On the back of a bolt cutter two pivot bolts are drawn up only lightly, so that the jaws between their straps keep a few hundredths of a millimetre of side play. This part must stop both heads from turning, in either direction, wherever the fitter leaves them.

The datum is the centre of the rear strap's outer face. The hexagon heads sit on that face at Y = +18 and -18, 13 mm across flats and 4 mm high; their threads have a 0.75 mm pitch. At the datum the strap has a tapped M4 hole, for an ISO 7045 M4 x 6 screw with an 8 mm head. The strap is 5 mm thick. Locking may shift the side play by no more than 0.05 mm. Leave enough of each head showing for a spanner, and stay within 12 mm of the bolt line on the blade side. Rain and dirt reach it. We need 50,000 a year.

A hexagonal hole would accept a head only every 60 degrees, or 0.125 mm of thread travel. I give each hole 18 points, so a head fits every 20 degrees: 0.75 x 20/360 = 0.04 mm, inside the limit. The holes suit a hexagon 13.2 mm across flats, 0.2 mm over the head, and their points are rounded to 0.5 mm for the punch.

The plate is 1.5 mm C45 strip, pierced and blanked in one stroke, then blackened. At that thickness 2.5 mm of each head stays free for the spanner, and the M4 x 6 screw still reaches 4.5 mm into the strap.

The outline is a plain slot shape, 20 mm wide. It leaves about 2.4 mm of metal beside the points and reaches 10 mm toward the blades. The screw passes a 4.5 mm hole in the middle.

The model, in CadQuery:

```python
"""Lock plate."""

from math import cos, radians, sin
import cadquery as cq

JAW_PIVOT = (0, 18)
PLATE_W, PLATE_T, PLATE_HOLE = 20, 1.5, 4.5
STAR_POINTS, STAR_FLATS, STAR_R = 18, 13.2, 0.5  # one point sets the side play by 0.04


def star(y):
    """A toothed hole that takes a strap bolt's hexagon at every point."""
    step = 180 / STAR_POINTS
    radii = [STAR_FLATS / 2 / cos(radians(30 - step * (k % 2))) for k in range(2 * STAR_POINTS)]
    corners = [(r * cos(radians(k * step)), y + r * sin(radians(k * step))) for k, r in enumerate(radii)]
    return cq.Workplane("XY").polyline(corners).close().extrude(PLATE_T).edges("|Z").fillet(STAR_R)


plate = (
    cq.Workplane("XY")
    .slot2D(2 * JAW_PIVOT[1] + PLATE_W, PLATE_W, 90)
    .circle(PLATE_HOLE / 2)
    .extrude(PLATE_T)
)
for side in (1, -1):
    plate = plate.cut(star(side * JAW_PIVOT[1]))

result = plate
```
